Two dark panes, 3 mm thick, sit flush in the front of the robot's 3 mm plastic skirt, with cameras behind them. Something has to hold them there from inside.

Heights are from the floor. The upper opening is 162 x 33 mm with 5 mm corners, its middle at 696. The lower is 172 x 116 mm with 24 mm corners, its middle at 600. Both are centred, and the skirt is practically flat around them. It turns inward from 721. The upper camera's face is 5 mm behind the skirt's inside. Cover no more than 5 mm of a pane's edge, or the cameras see it. A finger may press a pane with 30 N. No screws may show in front. 200 a year.

One flat frame behind both openings gives each pane a ledge and also sets both panes flush with the skirt, since skirt and panes are equally thick. Each pane is glued to its ledge, or it could fall out in front.

It is laser-cut from 2 mm black ABS, which leaves 3 mm in front of the upper camera. The windows in it are 4 mm smaller all round than the skirt's openings. A finger's 30 N goes through that ledge into the frame and pulls on the glue between frame and skirt. The laps there have about 9,100 mm², so the mean stress is only 0.003 MPa. The worst place is the 4 mm lap above the upper pane, where a finger at the pane's edge peels the glue. With 30 N on 30 mm of that ledge, 4.2 mm from the lap's middle, the peak is 30 / (30 x 4) + 30 x 4.2 / (30 x 4² / 6) = 1.8 MPa. A sound glued joint in ABS bears 5 MPa or more, so it holds.

Outside, the frame is 186 mm wide and 182.5 mm high. It laps the skirt by 7 mm beside the lower opening, 8 mm below it and 4 mm above the upper one, where the skirt soon turns inward. ABS bonds well to a skirt of the same plastic, so nothing shows in front.

CAD program (build123d, mm):

```python
"""Window frame, lying flat. X points to the robot's left, Y up the skirt from 633 mm above the floor, Z forward; the face glued to the skirt is at Z = 0."""

import math
from build123d import *

SKIRT_ROWS = [(198, -315, 315, 315, 2, 2), (230, -306, 304, 307, 2, 2), (270, -284, 280, 286, 2.05, 2.05), (320, -248, 246, 255, 2.3, 2.3), (390, -199, 207, 222, 3.1, 2.9),
              (460, -159, 183, 198, 4.8, 4), (540, -126, 171, 179, 8, 8), (726, -94, 167, 165, 8, 12)]
SKIRT_Z1 = SKIRT_ROWS[-1][0]
SMALL_WINDOW, LARGE_WINDOW = (696, 162, 33, 5), (600, 172, 116, 24)  # centre height, width, height, corner


def polar(r, degrees):
    return r * math.cos(math.radians(degrees)), r * math.sin(math.radians(degrees))


def outline(corners, radii=0):
    """A face through corners (x, y), rounded by one radius or by a radius for each."""
    points, turns = [Vector(*c[:2]) for c in corners], []
    for k, p in enumerate(points):
        r = radii[k] if isinstance(radii, (list, tuple)) else radii
        u, v = (points[k - 1] - p).normalized(), (points[(k + 1) % len(points)] - p).normalized()
        half = math.radians(u.get_angle(v)) / 2
        turns.append((p + u * (r / math.tan(half)), p + (u + v).normalized() * (r / math.sin(half) - r), p + v * (r / math.tan(half))) if r else (p, None, p))
    edges = []
    for (a, mid, b), following in zip(turns, turns[1:] + turns[:1]):
        edges += [Edge.make_three_point_arc(a, mid, b)] if mid is not None else []
        edges += [Edge.make_line(b, following[0])] if (following[0] - b).length > 1e-6 else []
    face = Face(Wire(edges))
    return face if face.normal_at().Z > 0 else -face


def prism(face, plane, start, end, mode=Mode.ADD, taper=0):
    """Extrudes a face of that plane from one height to another."""
    return extrude(plane.offset(start) * face, end - start, dir=plane.z_dir, taper=taper, mode=mode)


def rounded_face(w, h, r, x=0, y=0):
    return outline([(x - w / 2, y - h / 2), (x + w / 2, y - h / 2), (x + w / 2, y + h / 2), (x - w / 2, y + h / 2)], r)


def skirt_row(z):
    """The row at any height, on curves through the given rows that never overshoot; between the last two it is straight."""
    rows = SKIRT_ROWS
    rates = [[(v - u) / (b[0] - a[0]) for u, v in zip(a, b)] for a, b in zip(rows, rows[1:])]
    slopes = [[1, 0.1, -0.1, -0.1, 0, 0], *([2 * p * q / (p + q) if p * q > 0 else 0 for p, q in zip(a, b)] for a, b in zip(rates, rates[1:-1])), rates[-1], rates[-1]]
    k = max([0] + [i for i, row in enumerate(rows[:-1]) if row[0] <= z])
    h = rows[k + 1][0] - rows[k][0]
    t = (z - rows[k][0]) / h
    if t < 0:
        return [a + t * h * p for a, p in zip(rows[0], slopes[0])]
    return [(1 + 2 * t) * (1 - t) ** 2 * a + t * (1 - t) ** 2 * h * p + t * t * (3 - 2 * t) * b + t * t * (t - 1) * h * q for a, b, p, q in zip(rows[k], rows[k + 1], slopes[k], slopes[k + 1])]


def skirt_point(z, degrees):
    _, rear, front, half, full_front, full_rear = skirt_row(z)
    c, s = polar(1, degrees)
    n = full_front if c > 0 else full_rear
    r = (abs(c) ** n + abs(s) ** n) ** (-1 / n)
    return Vector((rear + front) / 2 + (front - rear) / 2 * r * c, half * r * s, z)


def skirt_normal(z, degrees):
    return (skirt_point(z, degrees + 0.5) - skirt_point(z, degrees - 0.5)).cross(skirt_point(z + 2, degrees) - skirt_point(z - 2, degrees)).normalized()


def skirt_plane(z, degrees):
    """The plane that touches the skirt in front (0) or behind (180), Y up."""
    return Plane(skirt_point(z, degrees), (0, polar(1, degrees)[0], 0), skirt_normal(z, degrees))


FRONT = skirt_plane((SKIRT_ROWS[-2][0] + SKIRT_Z1) / 2, 0)


def window_face(window, less=0):
    z, w, h, r = window
    return rounded_face(w - 2 * less, h - 2 * less, r - less, 0, z - FRONT.origin.Z)


top, foot = (window[0] + s * (window[2] / 2 + rim) - FRONT.origin.Z for window, s, rim in ((SMALL_WINDOW, 1, 4), (LARGE_WINDOW, -1, 8)))
with BuildPart() as frame:
    prism(rounded_face(LARGE_WINDOW[1] + 14, top - foot, 8, 0, (top + foot) / 2), Plane.XY, -2, 0)
    for window in (SMALL_WINDOW, LARGE_WINDOW):
        prism(window_face(window, 4), Plane.XY, -2, 0, Mode.SUBTRACT)

result = frame.part
```
